An arch stands over the head end of a self-driving bed. This part covers one leg and half the roof, on the side with the touch screen. Heights are from the floor, widths from the bed's middle.

- Behind it are two bent tube hoops, 30 mm wide, centred 261 mm either side of the arch's middle. Their outer faces are at 552 mm width and 1,547 mm height, with a 197 mm corner radius.
- Edge trims leave 613 mm for it along the bed.
- It meets the opposite cover at the middle of the roof, where a 104 mm round sensor base passes through.
- The screen's body is 380 x 164 mm, centred at 1,197 mm height and 5.5 mm headward of the arch's middle. Its glass is 412 x 192 mm.
- It must hide the joint at the deck, 590 mm up.
- 15 to 40 °C, disinfectant. 200 a year, no moulds.

The surface bends in one direction only, so it needs no mould: a flat blank about 1,530 x 613 mm is cut, heated and bent over a simple form. At 200 a year that suits the shop. Flame-retardant ABS, 3 mm thick and white, follows the hoops with a 202 mm outside radius.

All openings are cut while the sheet is flat. The screen window is 382 x 166 mm, 1 mm clear of the body all round; the glass overlaps it by 13 mm or more and hides the edge. The roof edge has half of a 105 mm hole, so the seam between the two covers ends against the sensor base on either side.

The leg ends at 490 mm, 100 below the deck's top, and so covers the joint. Over 1,060 mm of leg, ABS grows nearly 2 mm for 20 °C of warming, so the skin is bonded to the hoops with elastic adhesive. The aluminium hoops grow only 0.5 mm, so the adhesive must give by about 1.4 mm, which takes a layer 2 mm thick. A skin laid straight on the hoops would leave it no room, so this one's inside stands 2 mm off them, at 554 mm width and 1,549 mm height. Rubber pads 2 mm thick hold that gap while the adhesive sets.

The neighbours must follow, which is asked of their designers: the opposite cover, the edge trims and the screen with its plate each move out by 2 mm, and the lining's edges, which are glued inside the skin, reach 2 mm further out.

The model, in CadQuery:

```python
"""Near arch skin."""

import cadquery as cq

COVER = 3
BOND = 2  # elastic adhesive between the hoops and the skin
ARCH_X, ARCH_HALF, ARCH_TOP, ARCH_R = (1668, 2305), 555 + BOND, 1550 + BOND, 200 + BOND
ARCH_BOTTOM = 490
ARCH_LIP = 12
ARCH_MID = sum(ARCH_X) / 2
SKIN_LENGTH = ARCH_X[1] - ARCH_X[0] - 2 * ARCH_LIP
SCREEN_BACK = (380, 164, 32)
SCREEN_X = 1992
SCREEN_Z = 1197
LIDAR_D = 104

# The halves meet under the lidar
skin = (
    cq.Workplane("YZ")
    .moveTo(0, ARCH_TOP)
    .lineTo(-ARCH_HALF + ARCH_R, ARCH_TOP)
    .tangentArcPoint((-ARCH_HALF, ARCH_TOP - ARCH_R), relative=False)
    .lineTo(-ARCH_HALF, ARCH_BOTTOM)
    .lineTo(-ARCH_HALF + COVER, ARCH_BOTTOM)
    .lineTo(-ARCH_HALF + COVER, ARCH_TOP - ARCH_R)
    .tangentArcPoint((-ARCH_HALF + ARCH_R, ARCH_TOP - COVER), relative=False)
    .lineTo(0, ARCH_TOP - COVER)
    .close()
    .extrude(SKIN_LENGTH / 2, both=True)
)

lidar_hole = (
    cq.Workplane("XY", origin=(0, 0, ARCH_TOP))
    .circle((LIDAR_D + 1) / 2)
    .extrude(-COVER)
)

screen = (
    cq.Workplane("XZ", origin=(SCREEN_X - ARCH_MID, -ARCH_HALF, SCREEN_Z))
    .placeSketch(cq.Sketch().rect(SCREEN_BACK[0] + 2, SCREEN_BACK[1] + 2).vertices().fillet(6))
    .extrude(-COVER)
)

result = skin.cut(lidar_hole).cut(screen)
```
